Cover for the electronics on an exoskeleton's back plate. Heights are from the battery's top edge, widths from the middle, depths from the plate.

- Space: between two frame tubes 92.5 mm out, 50 deep. The round shoulder drives have their lowest point at height 275, 58 off the plate and 71 or more out; within 30 of the middle they stay above 310.
- Fixing: M3 threads at height -8.5, 50 each side, and at 275 in the middle. The battery slides in over the lower ones, 9.5 mm off the plate.
- Inside: boards and leads 40 mm deep.
- On the rear face: stop button (16 mm thread, 28 deep) at 174 in the middle; charge socket (16 mm) at 87, 42 right; switch (22 × 28.7 cut-out, 27 deep) at 87, 42 left.
- Limb cables, 8 mm, leave both sides at 78 and 218, over the tubes. The 3.5 mm lead of a stop button on each flank leaves at 78 too. Shoulder leads leave upward, 52 each side; the battery lead leaves downward.
- The boards' heat must escape. The cover comes off with cables connected.

The limb cables pass over tubes 50 mm deep and need room inside to bend towards the boards, so I make the box 84 mm deep. At 180 mm wide it leaves 2.5 mm to each tube. One sintered PA12 shell, 2.5 mm thick with rounded corners, suits 30 a year.

Every cable that leaves the box passes an edge that is open towards the plate: 9 mm slots in the sides, two 24 mm notches on top, one notch below. The cover therefore lifts straight off over connected cables. The leads from the stop button, charge socket and switch to the main board come along with it, so each needs 150 mm of slack, folded inside the rear face. The side slots run out to 62 mm, so the limb cables clear the tubes.

Three lugs, 5 mm thick, hold it. With a 3 mm screw head the lower two stay under the battery's 9.5 mm. The top lug has a 3.4 × 5 slot, because a print this long varies in length.

Twelve slots, 38 × 3.5 mm, vent the boards.

The model, in CadQuery:

```python
"""Back cover, seen from behind: x to the right, y up from the ground with the battery's top edge at 1148, z (UP) off the plate."""

import cadquery as cq

CLEARANCE = {2: 2.4, 2.5: 2.9, 3: 3.4, 4: 4.5, 5: 5.5, 6: 6.6, 8: 9}
COVER_WALL = 2.5
BATTERY, BATTERY_Z = (184, 80, 82), 1107  # it slides in from behind, between the spine tubes
BATTERY_PAD = (8, 40, 10)
BATTERY_SQUEEZE = 0.5
SERVO_AT = (52, 1344)
BOX_W, BOX_D, BOX_Z, BOX_LUG = 180, 84, (BATTERY_Z + BATTERY[2] / 2 + 0.5, 1414), (50, 9, 5)
BOX_SLOT = 1.6  # between the centres of the slot in the cover's top lug, which takes up the scatter of the print's length
STOP_AT, SWITCH_AT, SOCKET_AT = (0, 1322), (-42, 1235), (42, 1235)


def both(points):
    """Each point and its twin at minus its first coordinate."""
    return [(sign * p[0], *p[1:]) for p in points for sign in (1, -1)]


BATTERY_GAP = BATTERY_PAD[2] - BATTERY_SQUEEZE
ARM_WAY, LEG_WAY, WAY_H = 1366, 1226, 58  # where the limbs' cables leave the cover's sides, behind the spine tubes

low, high = BOX_Z


def shell(inset):
    """The cover's rounded block, with every side moved in by inset and the underside moved down by it."""
    return (
        cq.Workplane("XY", origin=(0, low + inset, -inset))
        .box(BOX_W - 2 * inset, high - low - 2 * inset, BOX_D, centered=(True, False, False))
        .edges(">Z and <Y").fillet(22 - inset)
        .edges(">Z and >Y").fillet(40 - inset)
        .faces("<X or >X").edges("not <Z").fillet(12 - inset)
    )


cover = shell(0).cut(shell(COVER_WALL))

lugs = (
    cq.Workplane("XY")
    .pushPoints(both([(BOX_LUG[0], low - BOX_LUG[1] + 0.5)]) + [(0, high + BOX_LUG[1] - 0.5)])
    .rect(18, 2 * BOX_LUG[1] + 1)
    .extrude(BOX_LUG[2])
    .edges("|Z").fillet(0.5)
)
cover = cover.union(lugs)

lower_screws = both([(BOX_LUG[0], low - BOX_LUG[1])])
top_screw = (0, high + BOX_LUG[1])
cover = cover.cut(
    cq.Workplane("XY").pushPoints(lower_screws).circle(CLEARANCE[3] / 2).extrude(BOX_LUG[2])
)
cover = cover.cut(
    cq.Workplane("XY")
    .pushPoints([top_screw])
    .slot2D(BOX_SLOT + CLEARANCE[3], CLEARANCE[3], 90)
    .extrude(BOX_LUG[2])
)

top = cq.Workplane("XY", origin=(0, 0, BOX_D))
cover = cover.cut(top.pushPoints([STOP_AT, SOCKET_AT]).circle(16.2 / 2).extrude(-COVER_WALL))
cover = cover.cut(top.pushPoints([SWITCH_AT]).rect(22, 28.7).extrude(-COVER_WALL))
vents = (
    cq.Workplane("XY", origin=(0, SERVO_AT[1] - 25, BOX_D))
    .rarray(2 * SERVO_AT[0], 10, 2, 6)
    .slot2D(38, 3.5)
    .extrude(-COVER_WALL)
)
cover = cover.cut(vents)

# notches let the cover down over the cables
notches = (
    cq.Workplane("XZ", origin=(0, high + 1, 0))
    .pushPoints(both([(SERVO_AT[0], 5)]))
    .rect(24, 28)
    .extrude(5)
    .edges("|Y").fillet(4)
)
battery_notch = (
    cq.Workplane("XZ", origin=(0, low + 4, 0))
    .center(0, (BATTERY_GAP - 9) / 2)
    .rect(9, BATTERY_GAP + 9)
    .extrude(5)
    .edges("|Y").fillet(4)
)
cover = cover.cut(notches).cut(battery_notch)

way_top = WAY_H + 4.5
ways = (
    cq.Workplane("YZ")
    .pushPoints([(y, (way_top - 9) / 2) for y in (ARM_WAY, LEG_WAY)])
    .slot2D(way_top + 9, 9, 90)
    .extrude(BOX_W, both=True)
)
cover = cover.cut(ways)

result = cover
```
